- Job: inside a round suction pad of a glass lifter, bear the pane against the pad's backing plate and stop it from sliding when it stands upright.
- Datum: centre of the backing plate's underside. The plate is 252 mm across, and the part is glued to its underside.
- Seal: its flange leaves a clear circle of 242 mm. Its lip first touches the glass 21 mm below the plate and may be pressed up to 3 mm flatter.
- Suction port: 13 mm hole in the plate at x = 64, y = -64 mm. It must stay connected to the whole pad face when the glass is drawn in.
- Load: 3.7 kN of thrust at -0.6 bar; up to 0.75 kN along the glass.
- Environment: indoors, 5 to 40 °C, wet glass.
- Quantity: 240 a year.

The mat has to carry thrust, grip wet glass and still let air out. EPDM stands water and grips dry glass well; at 240 a year, compression moulding in a simple open cavity suits it.

It is 18 mm thick, so the lip is pressed 3 mm flatter before the glass rests on the mat. At 240 mm across it clears the seal's flange by 1 mm all round. Spread over the face, 3.7 kN is only about 0.1 MPa.

Grip on wet glass falls short. To hold 0.75 kN with 3.7 kN of thrust takes a friction coefficient of 0.2, or 0.4 with a twofold reserve, and rubber on wet glass may give only 0.2 to 0.3. At 0.2 the mat holds 0.37 kN with that reserve, half of what is asked. No rubber or tread can be counted on for 0.4 on wet glass, so no change to the mat cures this within the brief. The mat is therefore rated at 0.37 kN along wet glass. The designer of the lifter's name plate is asked to allow 120 kg for wet panes that are tilted or held upright, against 250 kg for dry ones (250 x 0.37 / 0.75 = 123). The lead engineer has to choose: the lifter keeps that lower rating, or it gets ledges that carry a wet pane by its lower edge. Without ledges the rating may go back up only if a sample holds 1.5 kN along wet glass at -0.6 bar.

A plain face would close off the port as the pane landed. Eight radial grooves and two rings, 4 mm wide and 2.5 mm deep, lead air and water to it; one radial groove runs straight through the port hole. That hole is at least 14.4 mm wide, to clear the plate's 13 mm.

Side and hole have 2° of draft. The wide back face lies under the mould's flat lid, so the mat pulls out of the cavity.

The part in CadQuery (millimetres):

```python
"""Pad support. The rubber mat that bears the vacuum's thrust and grips the pane; its grooves lead air and water to the port.

z = 0 is the face toward the glass; the backing plate's underside is at z = 18.
Along wet glass it is rated at 0.37 kN, at -0.6 bar."""

import math
import cadquery as cq

G14 = 13.16
SUPPORT_R, SUPPORT_T, SUPPORT_RINGS, SUPPORT_GROOVE = 120, 18, (32, 61), (4, 2.5)  # the pane comes to rest on it 3 past the seal lip's first touch
PAD_PORT = 64

(width, depth), draft = SUPPORT_GROOVE, SUPPORT_T * math.tan(math.radians(2))
part = cq.Workplane(obj=cq.Solid.makeCone(SUPPORT_R - draft, SUPPORT_R, SUPPORT_T))
for r in SUPPORT_RINGS:
    part = part.cut(cq.Workplane("XY").circle(r + width / 2).circle(r - width / 2).extrude(depth))
for angle in range(0, 180, 45):
    groove = cq.Workplane("XY").rect(2 * SUPPORT_R + 2, width).extrude(depth)
    part = part.cut(groove.rotate((0, 0, 0), (0, 0, 1), angle))
port = cq.Solid.makeCone(G14 / 2 + 2 * draft, G14 / 2 + draft, SUPPORT_T)
part = part.cut(cq.Workplane(obj=port).translate((PAD_PORT, -PAD_PORT, 0)))

result = part
```
